A drone lands on gravel on the ends of its arms. Protect the arm's end and give it something to stand on. Datum: the motor's axis, x forward, y outward, z up from the ground.

The arm lies from z 7 to 13 and comes in from (−78.5, −94). Its end has these corners, rounded to 1.6 mm: (−13.7, −1.4), (−12.7, 1.2), (−7.4, 6), (−4.4, 11.8), (−2.7, 12.9), (1.9, 12.9), (3.4, 11.5), (5.9, 6.7), (17, 6.2), (18.7, 4.5), (18.7, 0.4), (6.9, −7.9), (2.6, −13.8), (−1, −14.4).

Four M3 motor screws, on a 16 mm circle at 0, 90, 180 and 270 degrees, come up from below. Their heads, 5.7 mm wide, must bear 3 mm below the arm and stay tight. Stay below the arm's top, where the motor sits.

A hard landing may put 90 N on one guard. Quantity: 10,000 a year.

Gravel and shock call for something soft and tough, so the guard is moulded in TPU. A wall of about 2.7 mm follows the arm's end with 0.1 mm of play, open where the arm comes in. It stops at z 12, 1 mm below the arm's top.

Soft plastic under a screw head creeps, and the screw works loose. The four holes are therefore 4.4 mm, a press fit for steel sleeves 4.5 mm across and 3 mm long, on which the heads tighten. The floor there is 3.2 mm thick, so it is squeezed by only 0.2 mm and doesn't rattle. Pockets of 6.3 mm sink the heads.

A tapered foot reaches the ground. One screw's pocket breaks through it and leaves about 60 mm², so 90 N makes 1.5 MPa. Two blind cores from above, both down to z 3, keep the foot from being one thick lump, which would sink as it cools. One alone, 5.5 mm wide on the motor's axis, would leave the foot's outer end, beyond the screw's pocket, solid and about 6.5 mm thick. The second, 4 mm wide at (14.5, 2.5), brings that down to about 5 mm, close to the 4.8 mm of the floor around it. The walls have 1 degree of draft.

CAD program (build123d, mm):

```python
"""Left guard. For the front left and rear right motors."""

import math
from build123d import *

BOTTOM_T = 3
BOTTOM_Z = 4
ARM_Z = BOTTOM_Z + BOTTOM_T
HEAD_POCKET = 6.3
DRAFT, SHUT_OFF = (math.tan(math.radians(a)) for a in (1, 5))  # on a moulding's walls, and where a mould's halves shut on each other
CORNER_R = 1.6
MOTOR_PAD = [(-13.7, -1.4), (-12.7, 1.2), (-7.4, 6), (-4.4, 11.8), (-2.7, 12.9), (1.9, 12.9), (3.4, 11.5), (5.9, 6.7), (17, 6.2), (18.7, 4.5), (18.7, 0.4), (6.9, -7.9),
             (2.6, -13.8), (-1, -14.4)]
MOTOR_PCD = 16
GUARD_WALL, GUARD_PLAY, GUARD_BEVEL, GUARD_R = 2.8, 0.1, 2, 2.6
LIMITER, LIMITER_SQUEEZE = (3.1, 4.5, 3), 0.2  # bore, outside, length: a motor screw tightens on this sleeve
LIMITER_Z = ARM_Z - LIMITER[2]
GUARD_SOLE, GUARD_SEAT, GUARD_WAIST, GUARD_TOP = 2.2, LIMITER_Z - LIMITER_SQUEEZE, 5.4, 12
GUARD_MOUTH, GUARD_HORNS = [(-5, -19.5), (-19, -5.5)], [(-17.2, -2.6), (-1.8, -17.6)]
FOOT_ROOT = [(-6, -2.5), (-2.5, 4), (16.5, 6), (18, 1), (7.5, -6.5), (1, -6.5)]
FOOT_TIP = [(-2.5, -1), (-0.5, 2.6), (14.5, 4.6), (15.5, 1.8), (6.5, -3.6), (2, -3.6)]
FOOT_CORES, FOOT_CORE_Z = [((0, 0), 5.5), ((14.5, 2.5), 4)], 3  # place and width of each; the second is beyond the screw's pocket


def turned(point, degrees):
    a = math.radians(degrees)
    return (point[0] * math.cos(a) - point[1] * math.sin(a), point[0] * math.sin(a) + point[1] * math.cos(a))


def inset(points, by):
    """The outline with each edge moved inward."""
    corners = [Vector(p) for p in points]
    sense = math.copysign(1, sum(a.cross(b).Z for a, b in zip(corners, corners[1:] + corners[:1])))
    moved = []
    for before, corner, after in zip(corners[-1:] + corners, corners, corners[1:] + corners[:1]):
        m, n = (Vector(0, 0, sense).cross(way).normalized() for way in (corner - before, after - corner))
        moved.append(tuple(corner + (m + n) * (by / (1 + m.dot(n))))[:2])
    return moved


def outline(points, radius=0, plane=Plane.XY):
    """A face of straight edges whose corners are rounded as far as the edges allow."""
    corners = [Vector(p) for p in points]
    if not radius:
        return plane * Face(Wire.make_polygon(corners))
    arcs = []
    for before, corner, after in zip(corners[-1:] + corners, corners, corners[1:] + corners[:1]):
        a, b = (before - corner).normalized(), (after - corner).normalized()
        half = math.radians(a.get_angle(b)) / 2
        reach = min(radius / math.tan(half), 0.48 * (before - corner).length, 0.48 * (after - corner).length)
        crown = corner + (a + b).normalized() * (reach * (1 - math.sin(half)) / math.cos(half))
        arcs.append((corner + a * reach, crown, corner + b * reach))
    edges = [e for arc, following in zip(arcs, arcs[1:] + arcs[:1]) for e in (Edge.make_three_point_arc(*arc), Edge.make_line(arc[2], following[0]))]
    return plane * Face(Wire(edges))


def sections(points, rows, radius=0, plane=Plane.XY):
    """An outline at several heights, each row a height and an inset: the sections of a drafted or bevelled loft."""
    return [outline(inset(points, by), radius, plane.offset(height)) for height, by in rows]


BASED = (Align.CENTER, Align.CENTER, Align.MIN)
MOTOR_HOLES = [turned((MOTOR_PCD / 2, 0), 90 * k) for k in range(4)]

skin = [GUARD_HORNS[0], *inset([*MOTOR_PAD, *GUARD_MOUTH], -GUARD_WALL)[1:len(MOTOR_PAD) - 1], GUARD_HORNS[1]]
rise = GUARD_TOP - GUARD_WAIST
with BuildPart() as guard:
    loft(sections(skin, [(GUARD_SOLE, GUARD_BEVEL), (GUARD_WAIST, 0), (GUARD_TOP, rise * DRAFT)], GUARD_R), ruled=True)
    loft([outline(FOOT_TIP, 1), outline(FOOT_ROOT, 1, Plane.XY.offset(GUARD_SOLE))], ruled=True)
    loft(sections([*MOTOR_PAD, *GUARD_MOUTH], [(ARM_Z, -GUARD_PLAY), (GUARD_TOP, -GUARD_PLAY - rise * DRAFT)], CORNER_R), ruled=True, mode=Mode.SUBTRACT)
    with Locations(*MOTOR_HOLES):
        Cone(HEAD_POCKET / 2 + 0.1, HEAD_POCKET / 2, GUARD_SEAT, align=BASED, mode=Mode.SUBTRACT)
        Hole(LIMITER[1] / 2 - 0.05)
    for place, width in FOOT_CORES:
        with Locations((*place, FOOT_CORE_Z)):
            Cone(width / 2, width / 2 + 0.2, ARM_Z - FOOT_CORE_Z, align=BASED, mode=Mode.SUBTRACT)

result = guard.part
```
